We need the piece that clamps a horizontal arm link down onto its vertical pivot spindle.

The spindle is 25 mm in diameter and fills the link's bore, ending 1 mm below the link's top face. An M10 button-head screw, head 17.5 mm across, goes into the spindle's end. Below, the link sits on a spindle shoulder 31 mm across. The link's top is flat and 50 mm wide here.

The loaded arm tilts the link with 112 N m. About the shoulder's edge, 15.5 mm from the axis, that asks 7.2 kN of the screw if the bore took no share. So tighten it to 8 kN, and make sure this piece survives that without yielding.

It shows, and it gets wiped. Quantity: 20 a year.

This is a thick washer that has to bridge a 25 mm bore. The screw head presses at 8.75 mm radius and the link supports it from 12.5 mm, so 8 kN twists the ring over a 3.75 mm lever.

With an outside of 36 mm, a hole of 10.5 mm and 5 mm of thickness, the stress at the hole is 6 × 8,000 × 3.75 / 2π / (25 × 5.25 × ln(18/5.25)) = 177 MPa. Stainless 304 yields at about 205. At 4 mm the same sum gives 277 MPa, and the plate would dish.

The 36 mm outside laps the bore by 5.5 mm all round and stays well inside the link's width.

It is laser-cut and tumbled to take off the burr. Stainless needs no coating that the screw head could scrape off.

The model, in FreeCAD:

```python
"""Girdle end plate."""

import FreeCAD as App
import Part
from FreeCAD import Vector

QUADRANT_T = 5

plate = Part.makeCylinder(36 / 2, QUADRANT_T)
bore = Part.makeCylinder(10.5 / 2, QUADRANT_T + 2, Vector(0, 0, -1))

result = plate.cut(bore)
Part.show(result)
```
